A drone rolls on a wall on castors, and each castor's distance is set by sliding this part in and out of a leg. 30 a year are needed.

- It slides in a 7 mm bore, 28 mm long, and is locked by the tip of an M3 thumb screw.
- The castor screws to its outer end with an M4 × 8 stem; the wheel's axle is then 27 mm beyond that end.
- A 0.8 mm washer, held by an M4 × 8 screw, stops the inner end from coming out.
- The travel between the castor's head and the washer must be at least 80 mm.
- A caught wheel loads the axle with 47 N across the rod, at any setting.
- It stays outdoors in the wet and must still slide by hand.

With a 28 mm guide, 80 mm of travel needs at least 108 mm of rod. It is 117 mm, which gives 89 mm.

Right out, the axle is 89 + 27 = 116 mm from the guide. 47 N there makes 5.5 N·m, and a solid 6.95 mm bar sees 165 MPa. 7075 has about three times that before it yields, so a bent rod isn't the likely damage.

Both ends are tapped M4, 9 mm deep, so the 8 mm stem and the stop screw seat fully. The hollow ends are not critical: at the castor's end the lever is down to 38 mm.

The bar is sawn, tapped on the lathe, ground to leave 0.05 mm of play in the bore, and anodised. The ends have 0.3 mm chamfers.

CAD program (build123d, mm):

```python
"""Leg rod."""

from build123d import *

ROD_D, ROD_PLAY, ROD_START, ROD_END, ROD_THREAD = 7, 0.05, 255, 372, 9
LOW = (Align.CENTER, Align.CENTER, Align.MIN)
Z = Vector(0, 0, 1)


def peg(start, way, d, length):
    """A cylinder from a point along a direction, to be added or taken away."""
    return Solid.make_cylinder(d / 2, length, Plane(Vector(start), z_dir=Vector(way)))


with BuildPart() as rod:
    Cylinder((ROD_D - ROD_PLAY) / 2, ROD_END - ROD_START, align=LOW)
    chamfer(rod.edges().filter_by(GeomType.CIRCLE), 0.3)
    add([peg((0, 0, 0), Z, 4, ROD_THREAD + 2), peg((0, 0, ROD_END - ROD_START), -Z, 4, ROD_THREAD + 2)], mode=Mode.SUBTRACT)  # M4

result = rod.part
```
